- The part covers the middle of a robot's upper arm, where four cable-clamp screws sit in the arm's flat deck, their heads below the surface.
- Datum: shoulder axis; x along the arm, y across it.
- Threads in the arm, M4: (180, −39), (243, −36), (306, −36), (180, 68), (243, 67), (306, 65).
- The clamp screws lie at x = 204 and 282, y = 16 and 59.
- The arm's sides, at their widest, lie at about y = −52 and 78 at x = 150, and at −48 and 73 at x = 336. At the deck they are about 3 further in.
- A 34.5 mm conduit dives into the arm at each end, on y = 37.5. Its top crosses the deck's plane at about x = 155 and x = 335.
- No load beyond a hand leaning on it; the deck carries the arm's forces.
- 200 a year, indoors, in plain sight.

Nothing here needs stiffness: most of the cover lies directly on the deck, and the clamp screws are already sunk. A flat 2 mm sheet of 5052 is enough. One laser cut makes the outline and all six 4.5 mm holes, with no tool to pay for.

The long edges are arcs that stay about 4 mm inside the arm's widest line, so the cover follows the waist and doesn't overhang.

The ends need care. A straight end at x = 150 would touch the conduit as it dives in. I hollow both ends by 9 mm, so on the conduit's line the sheet runs only from 159 to 327. The conduit is below the deck's plane there. Corners are rounded to 3 mm.

The part in CadQuery (millimetres):

```python
"""Upper arm cover."""

import cadquery as cq

CLEARANCE = {3: 3.4, 4: 4.5, 5: 5.5, 6: 6.6, 8: 9, 10: 11, 12: 13.5, 16: 18}  # ISO 273 medium

ARM_INNER = 62
ARM_TRACK = 78
ARM_EDGES = [  # x, front, back, inner face
    (0, -88, 88, ARM_INNER), (40, -83, 85, ARM_INNER), (80, -71, 82, ARM_INNER), (120, -59, 79, ARM_INNER), (160, -50, 78, ARM_INNER), (225, -45, 76, ARM_INNER), (285, -44, 75, ARM_INNER),
    (320, -46, 74, 64), (350, -50, 73, 70), (384, -58, 72, ARM_TRACK), (440, -73, 72, ARM_TRACK), (470, -74, 74, ARM_TRACK)]
ARM_COVER_X, ARM_COVER_THICK = (150, 243, 336), 2
HARNESS_Y = 37.5


def arm_edge(x, side, inset=0):
    """The front (0) or back (1) edge of the arm, at its widest."""
    (x0, *a), (x1, *b) = next(pair for pair in zip(ARM_EDGES, ARM_EDGES[1:]) if pair[1][0] >= x)
    return x, round(a[side] + (b[side] - a[side]) * (x - x0) / (x1 - x0) + (inset, -inset)[side])


ARM_COVER_THREADS = [arm_edge(x, side, 9) for side in (0, 1) for x in (180, 243, 306)]

front, back = [[arm_edge(x, side, 4) for x in ARM_COVER_X] for side in (0, 1)]

result = (
    cq.Workplane("XY")
    .moveTo(*front[0])
    .threePointArc(front[1], front[2])
    .threePointArc((ARM_COVER_X[2] - 9, HARNESS_Y), back[2])
    .lineTo(*back[0])
    .threePointArc((ARM_COVER_X[0] + 9, HARNESS_Y), front[0])
    .close()
    .extrude(ARM_COVER_THICK)
    .edges("|Z")
    .fillet(3)
    .faces(">Z")
    .workplane(origin=(0, 0, 0))
    .pushPoints(ARM_COVER_THREADS)
    .hole(CLEARANCE[4])
)
```
